Design the upper half of a robot's elbow: it sits on the servo that twists the arm, and holds the elbow's fixed axle. Datum is the elbow pin; z points down the arm, away from the shoulder, and y along the pin.

- Servo output at z = −46.5: flange 29.97 mm across, six M3 threads, 6 deep, on a 22 mm circle, and an 8 mm hollow middle. It lies in a 36 mm bore whose rim is at z = −40.5, in an arm 64 mm thick. The servo's case, which doesn't turn with the flange, begins at z = −48.5.
- Axle: 20 mm across, 29.97 long, bored for M8. Two 3 mm dowels at z = ±7.2 key it to one side. It needs 12 kN of clamping.
- The forearm's tongue is 28 wide with a 25 mm end radius, and bends by 110°. Its collar starts 44 from the pin.
- A 3 mm cable runs from the servo's middle into the tongue and needs slack. A split rubber sleeve, 8 mm across and 5 long, is pressed into the fork's middle and grips it there.
- A 3 mm stop pin, 26.7 from the arm's axis on the +y side, must stand out 3 at z = −40.
- Torque: 14.4 N m at the elbow, 8 in twist.

Build ten a year.

I turn the fork from 6061-T6 bar at the arm's own 64 mm, then mill the slot. A 34 mm spigot reaches into the arm's bore, and a 30 mm recess in its end centres the servo's flange.

The slot is 30 wide, so an M8 bolt can draw both cheeks onto the axle. Each cheek is 17 thick. One has a seat 9 deep that hides the bolt's head and leaves 8 mm under it; the other has the thread and the two dowel holes. Alone, the dowels would carry 14.4 / 0.0144 = 1 kN each.

The floor lies 36 from the pin, 11 beyond the tongue's end, which is the cable's room. A pocket goes 3.5 deeper, so the M3 × 12 screws grip 7 mm and have 5 of thread.

The cheeks end 25 past the pin. Their corners are then within 38 mm of it, and clear the collar at 44.

The model, in FreeCAD:

```python
"""Elbow fork."""

import math
import FreeCAD as App
import Part
from FreeCAD import Vector

EDGE = 0.4  # lead-in and edge break on turned pieces
FORK_EDGE = 0.3
CLEARANCE = {2: 2.4, 2.5: 2.9, 3: 3.4, 4: 4.5, 5: 5.5, 6: 6.6, 8: 8.4}
CAP_HEAD = {2: 3.8, 2.5: 4.5, 3: 5.5, 4: 7, 5: 8.5, 6: 10, 8: 13}  # ISO 4762
SLEEVE_D = 8
SIX = range(0, 360, 60)
ARM_D = 64
SLOT = 30
SLOT_MOUTH = 0.8
HINGE_BOLT = 8
HINGE_BOLT_SUNK = 9
AXLE_DOWEL_D = 3
AXLE_DOWEL_R = 7.2
SEAM, FLOOR, END = 40, 36, 25  # from the pin: back to the seam and to the slot's floor, on to the end
CORNER = 9
SERVO_NOSE = 36
SERVO_FLANGE = 30
SERVO_SCREW = 3
SERVO_PCD = 22
SERVO_PILOT = 1.5
SERVO_OUT = 6.5  # from the seam toward the servo: the output face
STOP_PIN = 3
STOP_LONG = 10
STOP_PIN_R = 26.7
STOP_OUT = 3
STOP_ANGLE = 90
UP = Vector(0, 0, 1)
DOWN = Vector(0, 0, -1)
LEFT = Vector(0, 1, 0)
RIGHT = Vector(0, -1, 0)
FORK_GRIP = 7  # metal under the heads of the screws into a large servo's output


def polar(r, angle, z):
    return Vector(r * math.cos(math.radians(angle)), r * math.sin(math.radians(angle)), z)


def drill(at, along, d, depth, sink=0):
    """The cutter for a hole, countersunk to that diameter if asked."""
    start = at - along * 0.5
    cutter = Part.makeCylinder(d / 2, depth + 0.5, start, along)
    if sink:
        cone = Part.makeCone(sink / 2 + 0.5, d / 2, (sink - d) / 2 + 0.5, start, along)
        cutter = cutter.fuse(cone)
    return cutter


def reamed(at, along, d, depth):
    """A reamed hole with a lead-in."""
    return drill(at, along, d, depth, d + 2 * EDGE)


def swivel_fork():
    """A fork with a pilot for its servo's output flange, in a spigot that reaches into the plug."""
    back = -SEAM - SERVO_OUT - SERVO_PILOT
    body = Part.makeCylinder(ARM_D / 2, SEAM + END, Vector(0, 0, -SEAM))
    body = body.makeChamfer(FORK_EDGE, [e for e in body.Edges if isinstance(e.Curve, Part.Circle)])

    spigot = Part.makeCylinder(SERVO_NOSE / 2 - 1, -SEAM - back, Vector(0, 0, back))
    spigot = spigot.cut(Part.makeCylinder(SERVO_FLANGE / 2, SERVO_PILOT, Vector(0, 0, back)))
    rims = [e for e in spigot.Edges if isinstance(e.Curve, Part.Circle) and abs(e.CenterOfMass.z - back) < 1e-4]
    spigot = spigot.makeChamfer(FORK_EDGE, rims)
    return body.fuse(spigot).removeSplitter()


def fork_slot():
    """The slot between the cheeks, with round corners at its floor and a flared mouth."""
    x, half = -ARM_D, SLOT / 2
    flat, low = half - CORNER, CORNER - FLOOR
    bend = CORNER * math.sqrt(0.5)
    mouth_left = Vector(x, -half - SLOT_MOUTH, END)
    top_left = Vector(x, -half, END - SLOT_MOUTH)
    side_left = Vector(x, -half, low)
    floor_left = Vector(x, -flat, -FLOOR)
    floor_right = Vector(x, flat, -FLOOR)
    side_right = Vector(x, half, low)
    top_right = Vector(x, half, END - SLOT_MOUTH)
    mouth_right = Vector(x, half + SLOT_MOUTH, END)
    profile = Part.Wire([
        Part.makeLine(mouth_left, top_left),
        Part.makeLine(top_left, side_left),
        Part.Arc(side_left, Vector(x, -flat - bend, low - bend), floor_left).toShape(),
        Part.makeLine(floor_left, floor_right),
        Part.Arc(floor_right, Vector(x, flat + bend, low - bend), side_right).toShape(),
        Part.makeLine(side_right, top_right),
        Part.makeLine(top_right, mouth_right),
        Part.makeLine(mouth_right, mouth_left),
    ])
    return Part.Face(profile).extrude(Vector(2 * ARM_D, 0, 0))


def swivel_holes():
    top = FORK_GRIP - SEAM - SERVO_OUT  # where the heads of its screws into the servo bear
    stop = polar(STOP_PIN_R, STOP_ANGLE, -SEAM)
    stop_depth = STOP_LONG - STOP_OUT
    core = STOP_PIN - 0.2  # the drill that goes ahead of the reamer
    return [
        drill(Vector(0, 0, END), DOWN, SLOT - 1, END - top),
        *[drill(polar(SERVO_PCD / 2, a, top), DOWN, CLEARANCE[SERVO_SCREW], FORK_GRIP + 1) for a in SIX],
        drill(Vector(0, 0, top), DOWN, SLEEVE_D, FORK_GRIP + 1, SLEEVE_D + 2),
        reamed(stop, UP, STOP_PIN, stop_depth),
        drill(stop, UP, core, stop_depth + 1),
        Part.makeCone(core / 2, 0, 0.3 * core, stop + UP * (stop_depth + 1), UP),
    ]


def axle_holes():
    """The bolt's head lies in one cheek; its thread and the two dowels are in the other."""
    half, cheek = ARM_D / 2, (ARM_D - SLOT) / 2
    return [
        drill(Vector(0, half, 0), RIGHT, CAP_HEAD[HINGE_BOLT] + 0.5, HINGE_BOLT_SUNK),
        drill(Vector(0, half, 0), RIGHT, CLEARANCE[HINGE_BOLT], cheek + 1),
        drill(Vector(0, -half, 0), LEFT, HINGE_BOLT, cheek + 1),
        *[reamed(Vector(0, -half, s * AXLE_DOWEL_R), LEFT, AXLE_DOWEL_D, cheek + 1) for s in (-1, 1)],
    ]


piece = swivel_fork().cut(fork_slot())
for hole in swivel_holes() + axle_holes():
    piece = piece.cut(hole)

result = piece.removeSplitter()
Part.show(result)
```
